Removable nose of a camera drone. Distances run forward from its seam; heights are from the belly datum.

- Fuselage at the seam: 144 wide, height 4 to 217. A lip 28 long lies 1.9 inside the outer surface. Three M4 inserts at 18: one each side at height 83, one on top.
- Plug body 28 x 15, mouth at 28, height 194, hung from the deck.
- Camera turret, 0.7 kg at 4 g, on four dampers spaced 90 x 52 about 187. Their tops are at height 199, with M4 bolts from above.
- Turret: hood radius 63, top at 129; neck diameter 88 above it; mounting plate 106 x 68, fitted from below. It sways 4 mm.
- Equipment shelf 125 wide; M4 screws each side at 68 (height 158) and 106 (height 150).
- Pitot mast: 8 mm, 22 deep, height 189, at the tip.
- Cooling air must enter here. Outdoors; 40 a year.

Sockets, seats and a streamlined shell meet in this part, so I print it in PA12 powder as one piece, 378 mm long, with a 1.6 mm wall. That wall leaves 0.3 mm round the fuselage lip.

The turret's 4 mm of sway sets the notch below. Its rear wall stands 67 mm from the pan axis and its roof at height 133, each 4 mm off the hood. The neck passes a 96 mm opening with the same gap, and cooling air enters there. The opening also takes in a 110 x 72 rectangle, so the mounting plate goes up through it.

The deck is curved, so each damper bolt gets a flat pocket, 22 x 16, with a 3 mm floor. At 4 g a damper carries about 7 N.

Pads grow inward from the sides to within 0.4 mm of the shelf, so its screws don't pull the wall in. The tip is solid for 22 mm round the mast's 8.3 mm bore.

The model, in FreeCAD:

```python
"""Nose. Cooling air for the whole fuselage comes in round the neck of the turret.

x runs forward and is 235 at the seam, y runs to the left, and z is the height from the belly datum.
"""

import math
import FreeCAD as App
import Part
from FreeCAD import Vector

PRINT_FIT = 0.3  # what a printed hole is larger than the part in it
LEAD_IN = 0.5
PRINT_WALL = 1.6
CLEAR = {2: 2.4, 2.5: 2.9, 3: 3.4, 4: 4.5, 8: 8.2}  # clearance holes by screw size
CONNECTOR = (28, 15)
NOSE_X = 235
HULL_HALF = 72
NOSE_SEAM = (NOSE_X, HULL_HALF, 4, 217, 34, 46, 0.74)
NOSE = [NOSE_SEAM, (295, 70, 25, 215, 34, 45, 0.73), (355, 66, 48, 213, 35, 44, 0.71), (420, 60, 94, 211, 38, 42, 0.67), (470, 54, 121, 208, 38, 39, 0.63),
        (520, 45, 134, 205, 35, 32, 0.59), (560, 34, 148, 202, 28, 24, 0.56), (590, 22, 163, 199, 19, 15, 0.55), (606, 12, 176, 196, 10, 9, 0.55), (613, 6, 183, 195, 5.8, 5.8, 0.55)]
NOSE_PANEL_X, NOSE_PANEL = 296, (38, 52, 0.4)
RING_LIP = 28
NOSE_SCREW_X, NOSE_SCREW_Z = 253, 83
NOSE_CONNECTOR_Z, NOSE_LUG = 194, 13.5
SLIDE_PLAY = 0.4  # on each side of the shelf
SHELF_SCREWS = ((303, 158), (341, 150))
SHELF = (62, 125, 27)
PITOT_Z = 189
MAST_D = 8
MAST_IN = 22
TURRET_X = 422
NOTCH_X = 355
NOTCH_Z = 133
NECK_R = 44
ISOLATORS = (90, 52)
RECESS_Z = 202
RECESS_FLOOR = 3
SWAY = 4
GIMBAL_PLATE = (106, 68, 3)
SIDES = (1, -1)
NOSE_PLUG = Vector(NOSE_X + RING_LIP, 0, NOSE_CONNECTOR_Z)


def both(x, y, z):
    """A place on the left side and its image on the right, each with its outward direction."""
    return [(Vector(x, side * y, z), Vector(0, side, 0)) for side in SIDES]


def box(length, width, height, x, y, z):
    """A box centred on x and y that stands on z."""
    return Part.makeBox(length, width, height, Vector(x - length / 2, y - width / 2, z))


def rounded_box(length, width, height, radius, x, y, z):
    """The same with round upright edges."""
    block = box(length, width, height, x, y, z)
    return block.makeFillet(radius, [e for e in block.Edges if e.BoundBox.ZLength > height / 2])


def seat(d, depth):
    """The room of a hole with a lead-in, down from z = 0."""
    room = Part.makeCylinder(d / 2, depth, Vector(0, 0, -depth))
    return room.fuse(Part.makeCone(d / 2, d / 2 + 2 * LEAD_IN, 2 * LEAD_IN, Vector(0, 0, -LEAD_IN))).removeSplitter()


def connector_room():
    return CONNECTOR[0] + PRINT_FIT, CONNECTOR[1] + PRINT_FIT


def corners(length, width):
    return [(i * length / 2, j * width / 2) for i in (1, -1) for j in (1, -1)]


def row_at(rows, x):
    """The section at x, on curves that pass through the rows and never overshoot them."""
    rates = [[(v - u) / (b[0] - a[0]) for u, v in zip(a, b)] for a, b in zip(rows, rows[1:])]
    slopes = [rates[0], *([2 * p * q / (p + q) if p * q > 0 else 0 for p, q in zip(a, b)] for a, b in zip(rates, rates[1:])), rates[-1]]
    k = min(range(len(rates)), key=lambda k: (x - rows[k][0]) * (x - rows[k + 1][0]))
    step = rows[k + 1][0] - rows[k][0]
    t = (x - rows[k][0]) / step
    return [(1 + 2 * t) * (1 - t) ** 2 * a + t * (1 - t) ** 2 * step * p + t * t * (3 - 2 * t) * b + t * t * (t - 1) * step * q
            for a, b, p, q in zip(rows[k], rows[k + 1], slopes[k], slopes[k + 1])]


def spline(points, start, end):
    """A smooth cubic through points one parameter unit apart, with the given end derivatives."""
    last = len(points) - 1
    slopes = [start] + [(points[i + 1] - points[i - 1]) * 0.5 for i in range(1, last)] + [end]
    for _ in range(40):
        for i in range(1, last):
            slopes[i] = ((points[i + 1] - points[i - 1]) * 3 - slopes[i - 1] - slopes[i + 1]) * 0.25
    poles = [points[0], points[0] + start * (1 / 3)]
    poles += [points[i] * 2 - points[i + 1] + (slopes[i] * 2 + slopes[i + 1]) * (1 / 3) for i in range(1, last)]
    poles += [points[last] - end * (1 / 3), points[last]]
    curve = Part.BSplineCurve()
    curve.buildFromPolesMultsKnots(poles, [4] + [1] * (last - 1) + [4], [float(k) for k in range(last + 1)], False, 3)
    return curve


def hoop(row, inset=0):
    """A fuselage section: two arches and two straight sides."""
    x, half, belly, deck, low, high, full = row
    arches = []
    for way, spring, rise in ((1, deck - high, high), (-1, belly + low, low)):
        corner = Part.BezierCurve()
        corner.setPoles([Vector(x, half, spring), Vector(x, half, spring + way * rise * full),
                         Vector(x, half * full, spring + way * rise), Vector(x, 0, spring + way * rise)])
        length = corner.length()
        points = []
        for k in range(9):
            u = corner.parameterAtDistance(length * k / 8, 0.0)
            along = corner.getDN(u, 1).normalize()
            points.append(corner.value(u) + Vector(0, -along.z, along.y) * (way * inset))
        points += [Vector(x, -p.y, p.z) for p in points[-2::-1]]
        arches.append(spline(points, Vector(0, 0, way * length / 8), Vector(0, 0, -way * length / 8)))
    top, bottom = arches
    return Part.Wire([top.toShape(), Part.LineSegment(top.EndPoint, bottom.EndPoint).toShape(),
                      bottom.toShape(), Part.LineSegment(bottom.StartPoint, top.StartPoint).toShape()])


def stations(start, end, count=24):
    """Closer together toward the ends, which keeps a loft fair."""
    return [start + (end - start) * (1 - math.cos(math.pi * k / count)) / 2 for k in range(count + 1)]


def lofted(rows, section, inset=0, start=None, end=None):
    start, end = rows[0][0] if start is None else start, rows[-1][0] if end is None else end
    return Part.makeLoft([section(row_at(rows, x), inset) for x in stations(start, end)], True, False, False, 8)


def nose_screws():
    """Where the heads of the nose's three screws bear, with the outward directions."""
    _, half, _, deck, *_ = row_at(NOSE, NOSE_SCREW_X)
    return [*both(NOSE_SCREW_X, round(half - 0.4, 1), NOSE_SCREW_Z),
            (Vector(NOSE_SCREW_X, 0, round(deck - 0.4, 1)), Vector(0, 0, 1))]


def connector_lug(way):
    """Hangs from the deck behind the joint (way -1) or in front of it."""
    lug = box(NOSE_LUG, CONNECTOR[0] + 5, 3 * CONNECTOR[1],
              NOSE_PLUG.x + way * (NOSE_LUG / 2 + PRINT_FIT), 0, NOSE_CONNECTOR_Z - CONNECTOR[1] / 2 - 2.5)
    width, height = connector_room()
    return lug.cut(box(3 * NOSE_LUG, width, height, NOSE_PLUG.x, 0, NOSE_PLUG.z - height / 2))


def shelf_screws():
    return [place for x, z in SHELF_SCREWS for place in both(x, round(row_at(NOSE, x)[1] - 0.6, 1), z)]


ISOLATOR_SPOTS = [(TURRET_X + x, y) for x, y in corners(*ISOLATORS)]


def notch(grow):
    block = Part.makeBox(300, 200, 200, Vector(NOTCH_X - grow, -100, NOTCH_Z + grow - 200))
    return block.makeFillet(4 + grow, [e for e in block.Edges if e.BoundBox.YLength > 100])


fittings = [notch(PRINT_WALL), connector_lug(1)]
for x, y in ISOLATOR_SPOTS:
    fittings.append(box(25, 19, 20, x, y, RECESS_Z - RECESS_FLOOR))
for x, z in SHELF_SCREWS:
    for point, outward in both(x, SHELF[1] / 2 + SLIDE_PLAY, z):
        fittings.append(Part.makeCone(4.5, 14.5, 10, point, outward))

panel = rounded_box(NOSE_PANEL[0], NOSE_PANEL[1], 20, 2, NOSE_PANEL_X, 0, RECESS_Z)
panel = panel.cut(lofted(NOSE, hoop, NOSE_PANEL[2], NOSE_PANEL_X - NOSE_PANEL[0], NOSE_PANEL_X + NOSE_PANEL[0]))

part = lofted(NOSE, hoop)
part = part.cut(lofted(NOSE, hoop, PRINT_WALL, end=NOSE[-1][0] - MAST_IN).cut(fittings))
part = part.cut(notch(0))
part = part.cut(panel)
part = part.cut(rounded_box(GIMBAL_PLATE[0] + 4, GIMBAL_PLATE[1] + 4, 18, 8, TURRET_X, 0, NOTCH_Z - 1))
part = part.cut(Part.makeCylinder(NECK_R + SWAY, 18, Vector(TURRET_X, 0, NOTCH_Z - 1)))
for x, y in ISOLATOR_SPOTS:
    part = part.cut(rounded_box(22, 16, 20, 5, x, y, RECESS_Z))
    part = part.cut(Part.makeCylinder(CLEAR[4] / 2, RECESS_FLOOR, Vector(x, y, RECESS_Z - RECESS_FLOOR)))
for point, outward in nose_screws() + shelf_screws():
    part = part.cut(Part.makeCylinder(4.2, 3, point, outward))
    part = part.cut(Part.makeCylinder(CLEAR[4] / 2, 9, point, outward * -1))
mast = seat(MAST_D + PRINT_FIT, MAST_IN + 1)
mast.Placement = App.Placement(Vector(NOSE[-1][0], 0, PITOT_Z), App.Rotation(Vector(0, 1, 0), 90))
part = part.cut(mast)

result = part.removeSplitter()
Part.show(result)
```
